In a row of chain-driven rollers, each chain's slack upper strand needs something to run under that takes up its wear.

- Chain: 08B, 7.75 mm between inner plates, rollers 8.51 mm in diameter, plates 11.8 mm high. It runs at up to 27 m/min and gets drip oil.
- The part must touch the chain's rollers only, never its plates.
- It hangs under a flat steel bracket, 40 mm wide along the chain. Two tapped M4 holes lie 14 mm each side of the chain's centre line.
- The bracket is set up and down by hand. To take up 1.3% of wear, it comes down by about 20 mm where the sprockets stand 178 mm apart, and by 30 mm where they stand 267 mm apart.
- Push from the chain: up to 50 N, when the rollers brake.
- It should wear before the chain does.
- 360 are needed a year.

Acetal slides well on oiled steel and is softer than the chain, so the cheap part wears. At 360 a year a mould is not needed: the outline is laser cut from plate, and rib, crown, relief and holes are milled in one set-up.

The rib is 7 mm wide and runs between the inner plates with about 0.4 mm each side. It stands 4 mm above the base. The chain's plates rise 1.6 mm past the rollers, so they would clear a flat base by 2.4 mm on a straight strand.

On a worn chain they would not clear it. Set down for about 0.5% of wear, the shoe bends the strand by 8.6° on each side, and the plates would touch the ends of a flat base; at 1.3% they would be about 1 mm too low. So the base is milled down from 4 to 2 mm on both sides of the rib, over its full length and out to 10 mm from the centre line. The plates then clear it by 4.4 mm on a straight strand, and by about 1 mm at 1.3% of wear. Under the screw heads it stays 4 mm thick.

A crown of 60 mm radius drops the rib by 3.4 mm at both ends, so that rollers run on without meeting an edge.

The base is 40 x 38 x 4 mm. Its two 4.5 mm holes lie beside the rib, out of the chain's way, with room for the screw heads.

CAD program (FreeCAD, mm):

```python
"""Chain shoe, drawn upside down: z = 0 lies against the bracket, and x runs along the chain. Its crowned rib runs on the chain's rollers, between the plates."""

import math

import FreeCAD as App
import Part
from FreeCAD import Vector

CLEAR = {3: 3.2, 4: 4.5, 5: 5.5, 6: 6.6, 8: 9, 10: 11, 12: 12.5, 16: 16.4, 20: 20.4, 22: 22.4, 25: 25.4}
SPROCKET_L = 28
TENSIONER_W = 40
CHAIN_SHOE_W, CHAIN_SHOE_H, CHAIN_SHOE_T, CHAIN_SHOE_RIB, CHAIN_SHOE_R = 38, 8, 4, 7, 60
RELIEF_W, RELIEF_DEPTH = 6.5, 2  # on both sides of the rib, clears the plates of a worn chain's bent strand

x = TENSIONER_W / 2
y = -CHAIN_SHOE_RIB / 2
z_end = CHAIN_SHOE_H - CHAIN_SHOE_R + math.sqrt(CHAIN_SHOE_R**2 - x**2)
sides = Part.makePolygon([Vector(-x, y, z_end), Vector(-x, y, 0), Vector(x, y, 0), Vector(x, y, z_end)])
crown = Part.Arc(Vector(x, y, z_end), Vector(0, y, CHAIN_SHOE_H), Vector(-x, y, z_end)).toShape()
rib = Part.Face(Part.Wire(sides.Edges + [crown])).extrude(Vector(0, CHAIN_SHOE_RIB, 0))

plate = Part.makeBox(TENSIONER_W, CHAIN_SHOE_W, CHAIN_SHOE_T, Vector(-x, -CHAIN_SHOE_W / 2, 0))
shoe = plate.fuse(rib).removeSplitter()

for side in (-1, 1):
    relief_y = side * (CHAIN_SHOE_RIB + RELIEF_W) / 2 - RELIEF_W / 2
    relief = Part.makeBox(TENSIONER_W, RELIEF_W, RELIEF_DEPTH, Vector(-x, relief_y, CHAIN_SHOE_T - RELIEF_DEPTH))
    hole = Part.makeCylinder(CLEAR[4] / 2, CHAIN_SHOE_H, Vector(0, side * SPROCKET_L / 2, 0))
    shoe = shoe.cut(relief).cut(hole)

result = shoe.removeSplitter()
Part.show(result)
```
